Main member of a running robot's right thigh. Datum: hip pitch axis and the leg's middle plane; places are (back, down), depths outward.

- Hip drive's hub: 86 mm across, face at depth 29.5; six M6 on a 74 mm circle, one 6 mm dowel.
- Knee drive: at (0, 150), entering from outside to depth 49.5; nose 96 mm, collar 120 mm; ten M5 and two 5 mm dowels on a 108 mm circle.
- Outer knee bearing: 42 × 16 mm at (0, 400), outer end at depth 39.
- Inner shell: meets the frame at depth 22; M4 at (−8, 85), (46, 104), (45, 202), (−64, 222), (−61, 300), (1.5, 337). The last three also take 6.2 mm sleeves.
- Two leads, 10 and 7 mm, pass outward at (42, 73).
- Two clips hold the 7 mm lead on the frame's outside: M3 at (3, 217) and (−52, 271).
- Hip cover: a 1.52 mm sheet disc, 125 mm across, flush with the outside at depth 68; four M3 on a 108 mm circle.
- Loads: 274 N m at the hip; the knee's rod pulls the drive down with 10 kN, and this bearing carries 4.9 kN.
- 60 a year.

Hip hub, knee drive and knee bearing must stay in line under 10 kN, so one piece carries all three. At 60 a year I mill it from 7075 plate and paint it.

The outline follows the loads: 136 mm wide round the hip, 140 mm round the knee drive, 62 mm at the knee. The frame is 46 mm thick at the top and tapers to a 17 mm cheek at the bearing.

Both drives bolt to 8 mm webs. The knee drive's web has a 96 mm bore, which centres the nose, and two dowel holes, because the rod pulls off the drive's middle.

Elsewhere metal goes. Pockets from front and rear leave diagonal ribs, and the space between the drives is cleared to a 4 mm outer skin, with a 24 mm hole for the leads. The bearing's seat is 41.97 mm, a press fit, with a lip on the inner side. Holes for three sleeves let the inner shell share the knee's load.

The part in CadQuery (millimetres):

```python
"""Right thigh frame.

The origin is the brief's datum; y is back and z is up, so places below the hip have negative z.
It is drawn as the left frame, with x outward, and mirrored at the end: in the result, outward is -x.
"""

import math
import cadquery as cq

LEG_X = 55  # yaw axis out to the plane of the leg
THIGH = 400
PIN_BOND = 0.1
SLIP = 0.03  # play of a dowel in a link, and of a rotor bearing in its seat
KNEE_SEAT = 41.97  # 42 N7, for a ball bearing in light metal
LEAD = 0.5  # lead-in chamfer
PITCH = {2: 0.4, 3: 0.5, 4: 0.7, 5: 0.8, 6: 1, 8: 1.25}
CLEARANCE = {2: 2.4, 3: 3.4, 4: 4.5, 5: 5.5, 6: 6.6, 8: 8.8}


class Drive:
    """One size of joint module. Its axis is z, its hub's face lies on z = 0, and all else lies below."""

    def __init__(self, bearing, gears, hub, mount):
        self.bearing = bearing  # crossed rollers: bore, outside, width, static kN, grams of the outer and of the inner ring
        self.gears = gears  # length, grams, diameter of the drive pins, centre screw, its length
        self.hub = hub  # flange's diameter and thickness, screw circle, thread, recess, shoulder, seal's outside
        self.mount = mount  # screw circle, thread, collar ahead of the bulkhead, the thread's depth

    nose = property(lambda d: d.bearing[1] + 6)
    z_nose = property(lambda d: -d.hub[1] - 0.5)
    z_bearing = property(lambda d: d.z_nose - LOCK_RING)
    z_gears = property(lambda d: d.z_bearing - d.bearing[2])
    z_bulkhead = property(lambda d: d.z_gears - d.gears[0])
    z_mount = property(lambda d: d.z_bulkhead + d.mount[2])


LOCK_RING = 5.5
LARGE = Drive((60, 90, 13, 24.3, 173, 127), (22, 680, 5, 8, 14), (86, 8, 74, 6, 50, 66, 82), (108, 5, 10, 9.5))
HUB_SEAT = 8  # metal under the heads of the screws in a large or a yaw drive
KNEE_MOUNT_SCREWS, KNEE_MOUNT_DOWELS = (60, 120, 240, 300), (0, 180)
PITCH_HUB_X = 84.5
KNEE_DRIVE_Z, KNEE_HUB_X, KNEE_DRIVE_TURN = -150, 10.5, 120
FRAME_X = (22, 68)
CHEEK_X = 39
FRAME_SKIN = 4
HIP_POCKET = 63
HIP_WHEEL, DRIVE_WHEEL, KNEE_WHEEL = (0, 0, 68), (0, KNEE_DRIVE_Z, 70), (0, -THIGH, 31)
LOWER_THIGH = [DRIVE_WHEEL, (230, -250, 300), KNEE_WHEEL, (110, -318, -103), DRIVE_WHEEL]
THIGH_TAPER = (-222, -305)
SHELL_SCREWS = [(-8, -85), (46, -104), (45, -202), (-64, -222), (-61, -300)]
STOP_SCREW = (1.5, -337)  # through the post of the knee's buffer
SHELL_DOWELS = [*SHELL_SCREWS[3:], STOP_SCREW]
DOWEL_SLEEVE = (4.2, 6.2, 6)
TRUSS_X, TRUSS_RIB = (27, 62), 5
TRUSS_BAYS = [(-44, -96, 54), (-102, -155, 58), (-161, -214, 58)]  # top, bottom, floor
TAPER_POCKETS = [[(-59, -200), (-59, -263), (-1, -224)], [(7, -224), (-58, -268), (13, -268), (46, -210)], [(-55, -273), (2, -319), (9, -273)], [(-58, -277), (-43, -366), (0, -324)]]
THIGH_WAIST = [(57, -100, 6), (57, -48, 6), (0, 0, -66.5), (-57, -48, 6), (-57, -100, 6), (0, KNEE_DRIVE_Z, -69.5)]
COVER_POSTS, HIP_COVER = 108, 1.52
KNEE_BEARING = (20, 42, 16)
THIGH_GROMMET = 24
THIGH_GROMMET_AT = (42, -73)
THIGH_CLIPS = [(3, -217), (-52, -271)]
X, Y, Z = cq.Vector(1, 0, 0), cq.Vector(0, 1, 0), cq.Vector(0, 0, 1)
ACROSS = {"x": ("YZ", X), "y": ("XZ", Y)}


def polar(radius, degrees):
    return radius * math.cos(math.radians(degrees)), radius * math.sin(math.radians(degrees))


def circle_of(diameter, count, start=0):
    return [polar(diameter / 2, start + 360 * k / count) for k in range(count)]


def belt(*wheels):
    """The face inside a belt that runs anticlockwise round wheels (u, v, radius); a negative radius bends it inward."""
    runs, edges = [], []
    for (u, v, r), (p, q, s) in zip(wheels, wheels[1:] + wheels[:1]):
        heading = math.atan2(q - v, p - u) + math.asin((r - s) / math.hypot(p - u, q - v))
        out = cq.Vector(math.sin(heading), -math.cos(heading))
        runs.append((cq.Vector(u, v) + out * r, cq.Vector(p, q) + out * s, cq.Vector(-out.y, out.x)))
    for (start, end, heading), (following, _, _) in zip(runs, runs[1:] + runs[:1]):
        if (end - start).Length > 1e-6:
            edges.append(cq.Edge.makeLine(start, end))
        if (following - end).Length > 1e-6:
            edges.append(cq.Edge.makeTangentArc(end, heading, following))
    return cq.Face.makeFromWires(cq.Wire.assembleEdges(edges))


def outline(corners, radius=0):
    """A polygon with rounded corners; a corner (u, v, r) has a radius of its own."""
    points, wheels = [cq.Vector(c[0], c[1]) for c in corners], []
    if sum(a.cross(b).z for a, b in zip(points, points[1:] + points[:1])) < 0:
        return outline(corners[::-1], radius)
    for k, corner in enumerate(corners):
        a, b = (points[k - 1] - points[k]).normalized(), (points[(k + 1) % len(points)] - points[k]).normalized()
        r = corner[2] if len(corner) > 2 else radius
        centre = points[k] + (a + b) * (r / a.cross(b).Length) if r else points[k]
        wheels.append((centre.x, centre.y, math.copysign(r, b.cross(a).z)))
    return belt(*wheels)


def disc(radius, u=0, v=0):
    return cq.Face.makeFromWires(cq.Wire.makeCircle(radius, cq.Vector(u, v, 0), Z))


def eased(sketch, radius):
    """The sketch's faces with a radius in each sharp corner, as a cutter leaves them."""
    faces = []
    for face in sketch.clean().Faces():
        edges, sharp = face.Edges(), []
        for vertex in face.Vertices():
            ways = [e.tangentAt(t) for e in edges for t in (0, 1) if (e.positionAt(t) - vertex.Center()).Length < 1e-4]
            if len(ways) == 2 and abs(ways[0].dot(ways[1])) < 0.9999:
                sharp.append(vertex)
        faces.append(face.fillet2D(radius, sharp))
    return faces


def rib(a, b, width):
    return belt((*a, width / 2), (*b, width / 2))


def slab(faces, axis, start, end):
    """Extrudes faces along an axis: (y, z) along x, (x, z) along y."""
    name, way = ACROSS[axis]
    place = cq.Location(cq.Plane.named(name, origin=(way * min(start, end)).toTuple()))
    return cq.Workplane().newObject([cq.Solid.extrudeLinear(f.moved(place), way * abs(end - start)) for f in faces])


def spots(level, points, centre=(0, 0)):
    """The points of a (y, z) sketch, at that level of x."""
    return [cq.Vector(level, u + centre[0], v + centre[1]) for u, v in points]


def drill(points, way, diameter, depth):
    return cq.Workplane().newObject([cq.Solid.makeCylinder(diameter / 2, depth, p, way) for p in points])


def tap(points, way, size, depth):
    """Blind threads, with the core hole drilled on past them."""
    core = drill(points, way, round(size - PITCH[size], 1), depth + 2.5 * PITCH[size])
    return drill(points, way, size, depth).add(core)


def seat(points, way, diameter, depth):
    """Bores with a lead-in."""
    leads = [cq.Solid.makeCone(diameter / 2 + LEAD, diameter / 2, LEAD, p, way) for p in points]
    return drill(points, way, diameter, depth).add(leads)


def mount_holes(d):
    return circle_of(d.mount[0], 6, 30)


def hub_holes(d):
    return circle_of(d.hub[2], 6, 30)


def round_circle(diameter, angles, turn=0):
    return [polar(diameter / 2, a + turn) for a in angles]


def hub_dowel(d, angle=180):
    """A dowel as thick as the screws keys each link to its hub; it is sunk one diameter into either"""
    return [polar(d.hub[2] / 2, angle)]


def truss_bay(top, bottom, flip):
    """Two triangles either side of a diagonal rib."""
    a, b = TRUSS_X[::flip]
    shift = TRUSS_RIB * 0.6 * flip
    return [outline([(a + shift, top), (b, top), (b, bottom + TRUSS_RIB)], 3.4), outline([(a, top - TRUSS_RIB), (a, bottom), (b - shift, bottom)], 3.4)]


def thigh_clip_faces():
    """The point under each clip on the left frame's outside, and the way out of the metal there."""
    (top, low), rise = THIGH_TAPER, FRAME_X[1] - CHEEK_X
    shares = [min(max((z - low) / (top - low), 0), 1) for _, z in THIGH_CLIPS]
    return [(cq.Vector(CHEEK_X + rise * share, y, z), cq.Vector(top - low, 0, -rise) if 0 < share < 1 else X) for (y, z), share in zip(THIGH_CLIPS, shares)]


def make_left_thigh_frame():
    """The outer truss: hip hub, knee drive's seat, and the knee's outer cheek."""
    (inner, outer), hub, mount = FRAME_X, PITCH_HUB_X - LEG_X, KNEE_HUB_X - LARGE.z_mount
    drive, posts, bosses = (0, KNEE_DRIVE_Z), circle_of(COVER_POSTS, 4), [disc(5.5, *p) for p in SHELL_SCREWS]
    side = outline([(0, 100), (0, -THIGH - 50), (CHEEK_X, -THIGH - 50), (CHEEK_X, THIGH_TAPER[1], 80), (outer, THIGH_TAPER[0], 30), (outer, 100)])
    frame = (
        slab([belt(HIP_WHEEL, *LOWER_THIGH)], "x", inner, outer)
        .intersect(slab([side], "y", -100, 100))
        .edges()
        .filter(lambda e: e.BoundingBox().xmin > inner + 1 and e.BoundingBox().zlen > 0.01)
        .fillet(4)
    )

    post_ribs = [rib(p, (p[0] * 2, p[1] * 2), 8) for p in posts]
    spokes = [rib((0, 0), (p[0] * 2, p[1] * 2), 8) for p in posts]
    frame = (
        frame.cut(slab(eased(disc(HIP_POCKET).cut(*post_ribs), 5), "x", hub + HUB_SEAT, outer))
        .cut(slab([disc(HIP_POCKET)], "x", outer - HIP_COVER, outer))
        .cut(tap(spots(outer - HIP_COVER, posts), -X, 3, 6))
        .cut(seat(spots(inner, [(0, 0)]), X, LARGE.hub[0], hub - inner))
        .cut(drill(spots(hub, [(0, 0)]), X, LARGE.hub[4] + 10, HUB_SEAT))
        .cut(drill(spots(hub, hub_holes(LARGE)), X, CLEARANCE[6], HUB_SEAT))
        .cut(drill(spots(hub, hub_dowel(LARGE)), X, LARGE.hub[3] + SLIP, HUB_SEAT))
        .cut(slab(eased(disc(HIP_POCKET).cut(disc(LARGE.hub[0] / 2 + 3), *spokes), 5), "x", inner, hub + HUB_SEAT - FRAME_SKIN))
    )

    screws = mount_holes(LARGE) + round_circle(LARGE.mount[0], KNEE_MOUNT_SCREWS, KNEE_DRIVE_TURN)
    dowels = round_circle(LARGE.mount[0], KNEE_MOUNT_DOWELS, KNEE_DRIVE_TURN)
    frame = (
        frame.cut(slab([disc(HIP_POCKET, *drive)], "x", mount, outer))
        .cut(slab(eased(disc(DRIVE_WHEEL[2] - FRAME_SKIN, *drive).cut(*bosses), 5), "x", inner, mount - HUB_SEAT))
        .cut(seat(spots(mount, [drive]), -X, LARGE.nose, HUB_SEAT))
        .cut(drill(spots(mount, screws, drive), -X, CLEARANCE[5], HUB_SEAT))
        .cut(drill(spots(mount, dowels, drive), -X, LARGE.mount[1] + SLIP, HUB_SEAT))
    )

    frame = (
        frame.cut(slab([belt(*THIGH_WAIST)], "x", inner, outer - FRAME_SKIN))
        .cut(slab([outline([(-60, -42), (-60, -104), (-26, -73)], 6)], "x", outer - FRAME_SKIN, outer))
        .cut(drill(spots(outer, [THIGH_GROMMET_AT]), -X, THIGH_GROMMET, FRAME_SKIN))
    )
    for point, out in thigh_clip_faces():
        frame = frame.cut(tap([point], -out, 3, 7))
    frame = frame.cut(slab([outline(p, 5) for p in TAPER_POCKETS], "x", inner, outer))
    for k, (top, bottom, floor) in enumerate(TRUSS_BAYS):
        bay = truss_bay(top, bottom, (-1) ** k)
        frame = frame.cut(slab(bay, "y", -floor, -100))
        if k < 2:
            frame = frame.cut(slab(bay, "y", floor, 100))

    knee = spots(CHEEK_X, [(0, -THIGH)])
    return (
        frame.cut(slab([outline([(44, 10), (58, 10), (58, 38), (44, 38)], 5)], "y", -48, -100))
        .cut(slab([outline([(TRUSS_X[0], -231), (56, -231), (TRUSS_X[0], -284)], 3.4)], "y", -56, -100))
        .cut(tap(spots(inner, [*SHELL_SCREWS, STOP_SCREW]), X, 4, 9.5))
        .cut(drill(spots(inner, SHELL_DOWELS), X, DOWEL_SLEEVE[1] + PIN_BOND, DOWEL_SLEEVE[2] / 2))
        .cut(seat(knee, -X, KNEE_SEAT, KNEE_BEARING[2]))
        .cut(drill(knee, -X, KNEE_BEARING[1] - 5, CHEEK_X - FRAME_X[0]))
    )


result = make_left_thigh_frame().mirror("YZ")
```
